- Carries conductive coating dust from a collecting tray to a hose behind the machine.
- Datum: outer face of the tray's end wall; distances run straight back from it, all holes on one axis.
- Tray wall: 1.5 thick, hole 32.5.
- Plates on the way: from 22 to 34, hole 33; from 114 to 124, hole 33; a rear panel from 420 to 422, hole 35.
- Support: a 2 mm flange with a hole of 32.1, lying on the rear face of the second plate.
- Hose: 32 mm bore, pushed on by hand behind the rear panel.
- Air flow: 60 m³/h. Dust must not settle.
- People handle the ends when they change the hose. Quantity: 40 a year.

Every hole on the way and the hose call for 32 mm outside, so this is a plain straight tube of 32 × 1.5. Stainless 304 needs no coating that dust could wear off, and welds to the flange.

The bore of 29 has 660 mm² of area. 60 m³/h then flows at 25 m/s, fast enough to keep fine dust moving, and there is no bend or step where it could collect.

The length is 475. The front end reaches 8 mm past the tray wall's outer face, so it can't slip out of its hole, and the rear end stands 45 out of the panel for the hose to grip.

The ends are faced on the lathe and chamfered 0.3 inside and out, for the hose and for hands.

The part in OpenSCAD (millimetres):

```openscad
// Dust pipe. z = 0 is its front end, 8 in front of the brief's datum (the outer face of the tray's end wall); z runs back.

$fn = 96;

THIN = 1.5;
BROKEN_EDGE = 0.3;  // of cut edges that a hand meets
PIPE_D = 32;
PIPE_Y = [-30, 445];  // front and rear end, from the front face of the first plate, which lies 22 behind the datum

// Tube about z from z = 0, with all four rims chamfered by edge.
module tube(d, bore, length, edge) {
    ro = d / 2;
    ri = bore / 2;
    rotate_extrude()
        polygon([
            [ri + edge, 0],
            [ro - edge, 0],
            [ro, edge],
            [ro, length - edge],
            [ro - edge, length],
            [ri + edge, length],
            [ri, length - edge],
            [ri, edge]
        ]);
}

tube(PIPE_D, PIPE_D - 2 * THIN, PIPE_Y[1] - PIPE_Y[0], BROKEN_EDGE);
```
